- Job: holds the free end of a guide rod, on which the wheel carriage of a tree-climbing robot slides.
- Datum, seen from above: the rod's axis, where it leaves the back of its 6 mm end plate. x runs along the rod, y outward.
- The arm meets the end plate's back face square to x, centred at y = 55 mm.
- Its other end meets a post's flat 70 mm face at x = 158, y = 72 mm. That face's normal lies 30° off the rod, so the arm meets it at 36° off square.
- The frame that it belongs to is welded.
- Load at the plate: 250 N sideways, either way, and about 300 N up or down.
- Outdoors. 20 a year, in left and right positions.

The arm is a 159 mm cantilever that is pushed sideways and vertically, so a square tube suits it better than a flat bar. I take 30 x 30 x 2 mm in 6061-T6. 250 N gives 40 N m and 300 N gives 48 N m. With a section modulus of 1960 mm³ they add up to about 45 MPa at the post, before any help from gussets.

The line between the two given points turns 6° from the rod. So one end is sawn at 6° and the other at 36°, and both seat flat without packing. The section is symmetrical, and the same piece turned over serves the other side.

Welding seals both ends, so a 4 mm hole near the plate lets the hot air out. It goes straight through the top and bottom walls. With only one of them pierced, the hole would face up on the piece that is turned over, and rain would run in and couldn't drain; with both, either way up has a drain. Saw and drill are all it needs.

The part in FreeCAD (millimetres):

```python
"""Guide arm. The origin is the middle of its end at the plate, not the rod's axis; z runs along the arm to the post, x outward, and y is vertical."""

import math
import FreeCAD as App
import Part
from FreeCAD import Vector

SIDE_TURN = 30  # the normal of the post's face against the rod
WALL = 2  # all tubes
RAIL = 30
VENT, VENT_AT = 4, 40  # in every tube that is welded shut
PLATE = 6
JOINT_S = -8
GUIDE_X = -45
GUIDE_ARM_Y = 222
GUIDE_ARM_TURN = 6
GUIDE_MITRE = SIDE_TURN + GUIDE_ARM_TURN


def sin(angle):
    return math.sin(math.radians(angle))


def cos(angle):
    return math.cos(math.radians(angle))


def tan(angle):
    return math.tan(math.radians(angle))


GUIDE_ARM_L = ((JOINT_S + GUIDE_ARM_Y * sin(SIDE_TURN)) / cos(SIDE_TURN) - GUIDE_X - PLATE) / cos(GUIDE_ARM_TURN)

half = RAIL / 2
profile = Part.makePolygon([
    Vector(-half, -half, -half * tan(GUIDE_ARM_TURN)),  # against the guide plate
    Vector(half, -half, half * tan(GUIDE_ARM_TURN)),
    Vector(half, -half, GUIDE_ARM_L + half * tan(GUIDE_MITRE)),  # against the post
    Vector(-half, -half, GUIDE_ARM_L - half * tan(GUIDE_MITRE)),
    Vector(-half, -half, -half * tan(GUIDE_ARM_TURN)),
])
arm = Part.Face(profile).extrude(Vector(0, RAIL, 0))

inner = RAIL - 2 * WALL
arm = arm.cut(Part.makeBox(inner, inner, GUIDE_ARM_L + 2 * RAIL, Vector(-inner / 2, -inner / 2, -RAIL)))
arm = arm.cut(Part.makeCylinder(VENT / 2, RAIL, Vector(0, -half, VENT_AT), Vector(0, 1, 0)))  # through both walls, so that it drains either way up

result = arm
Part.show(result)
```
